- Joins a micro servo's hardened output wheel to its interchangeable arm
- Datum: the wheel's top face, z up
- Above: arms with the 3.8 mm, 25-tooth micro spline push on, up to z = 3; an M1.6 screw from above holds them and reaches down to z = 0.8
- Below: the wheel has a 2.82 mm bore for 1.5 mm, then 2.75 mm for 1.6 mm, and grips the shaft there for good
- Load at stall: 0.078 N m, with 12 N sideways at z = 3.3
- Damp air and vibration
- 200,000 a year

A 25-tooth serration is slow to cut one shaft at a time, but brass rod can be drawn with it. So the shaft is turned from serrated C360 rod, which also cuts and taps easily. The spline is left as drawn for 3 mm, with a 45° lead at its tip for the arm.

Below it the rod is turned down to a 2.8 mm shank, 3 mm long. It slips through the wheel's upper bore, and its knurled end presses into the 2.75 mm part. The step under the spline stops on the wheel and sets the height.

A 1.25 mm hole runs right through, and the M1.6 thread goes 3.2 mm deep, well past the screw's end. The weakest section is the shank where the thread ends. There the stall load gives about 20 MPa in torsion and 22 MPa in bending, or roughly 40 MPa combined, which drawn brass bears easily.

The model, in CadQuery:

```python
"""Output shaft. The origin is the shoulder under the spline, which stops on the output wheel."""

from math import cos, pi, sin
import cadquery as cq

SPLINE_D, SPLINE_ROOT, SPLINE_L, SPLINE_TEETH, SPLINE_LEAD = 3.8, 3.45, 3, 25, 0.25
SHANK_D = 2.8
SHANK_L = 3
SHANK_LEAD = 0.2
TAP_D = 1.6
TAP_DRILL = 1.25
TAP_L = 3.2


def polar(r, angle):
    return r * cos(angle), r * sin(angle)


def spline_outline():
    """The 3.8 mm, 25-tooth serration of micro servo horns."""
    tooth = ((SPLINE_ROOT, -0.4), (SPLINE_D, -0.1), (SPLINE_D, 0.1), (SPLINE_ROOT, 0.4))
    points = [polar(d / 2, (k + part) * 2 * pi / SPLINE_TEETH) for k in range(SPLINE_TEETH) for d, part in tooth]
    return cq.Workplane("XY").polyline(points).close()


lead_r = SPLINE_D / 2 - SPLINE_LEAD
lead = (
    cq.Workplane("XZ")
    .polyline([(0, 0), (lead_r + SPLINE_L, 0), (lead_r, SPLINE_L), (0, SPLINE_L)])
    .close()
    .revolve(360, (0, 0, 0), (0, 1, 0))
)

# Shank, knurled at its end
shank = cq.Workplane("XY").circle(SHANK_D / 2).extrude(-SHANK_L).faces("<Z").edges().chamfer(SHANK_LEAD)

result = (
    spline_outline()
    .extrude(SPLINE_L)
    .intersect(lead)
    .union(shank)
    .faces(">Z")
    .workplane(origin=(0, 0, 0))
    .cboreHole(TAP_DRILL, TAP_D, TAP_L)
)
```
